A mirror plate in a laser machine is tilted by fine screws. This piece is the nut for one of them, fixed in an aluminium tab of the plate.

Zero is the tab's outer face; plus is outward.
- The tab is 8 mm thick and 10 mm wide, with a 7 H7 hole through the middle of its width.
- The adjuster is brass, M5 × 0.5, and moves 0.4 mm each way. It pushes the nut outward with 8 N.
- A lock nut, 12 mm across and 2.5 thick, tightens by finger against the outer end.
- A cap's back lies at +4, with a 12.5 mm wide slot round the adjuster. The cap must lift off past the lock nut without disturbing it.
- The adjuster's knob begins at +11.5 and may sit up to 1.2 mm lower.

The setting must not shift when the lock nut is tightened. 600 a year.

The lock nut decides the height. It must stand clear of the cap at +4 for fingers to grip it, and end below the knob, which may come down to +10.3. With the outer end at +7, the nut lies from 7 to 9.5 mm: 3 mm above the cap and 0.8 under the knob.

The bush goes 5 mm into the tab and is 7.03 mm across there, a press of 0.015 to 0.03 mm in the H7 hole. Only 8 N tries to push it out. The lock nut's pull runs from the screw's thread into the bush's own end, so it does not load the press fit.

The nut's twist does load it, and a bush that turned would shift the setting. Fingers put some 0.3 N m on a 12 mm nut. In the widest hole the press still gives about 28 MPa over π × 7 × 4.5 = 99 mm²; with a friction of 0.1 and a radius of 3.5 mm that holds about 1 N m. The 8 N already pushes the screw the way that the nut pulls it, so no thread play is left to shift. The knob must be held meanwhile, or the nut drags the screw round.

Outside the tab the bush is 7.8 mm across. That makes a shoulder to press against, and it passes the cap's slot easily.

The thread runs the full 12 mm, 24 turns at 0.5 mm pitch, which guides the screw closely. Brass C360 cuts a clean fine thread. The bush is turned and tapped in one chucking, so thread and seat share an axis.

The model, in OpenSCAD:

```openscad
// Adjuster bush. The tab's outer face, the brief's zero, lies at z = 13 here; plus z is outward.

$fn = 96;

TAB_Z = [5, 13];
ADJUSTER_D = 5;
SLEEVE_D = 7;
SLEEVE_Z = [8, 20];
PRESS = 0.03;

SLEEVE_OUTSIDE = [
    [SLEEVE_D / 2 - 0.2, SLEEVE_Z[0]],
    [(SLEEVE_D + PRESS) / 2, SLEEVE_Z[0] + 0.5],
    [(SLEEVE_D + PRESS) / 2, TAB_Z[1]],
    [3.9, TAB_Z[1]],
    [3.9, SLEEVE_Z[1]]
];

// The half section (radius, z) of a turned piece.
module turned(points) {
    rotate_extrude()
        polygon(points);
}

turned(concat(
    [[ADJUSTER_D / 2, SLEEVE_Z[0]]],
    SLEEVE_OUTSIDE,
    [[ADJUSTER_D / 2, SLEEVE_Z[1]]]
));
```
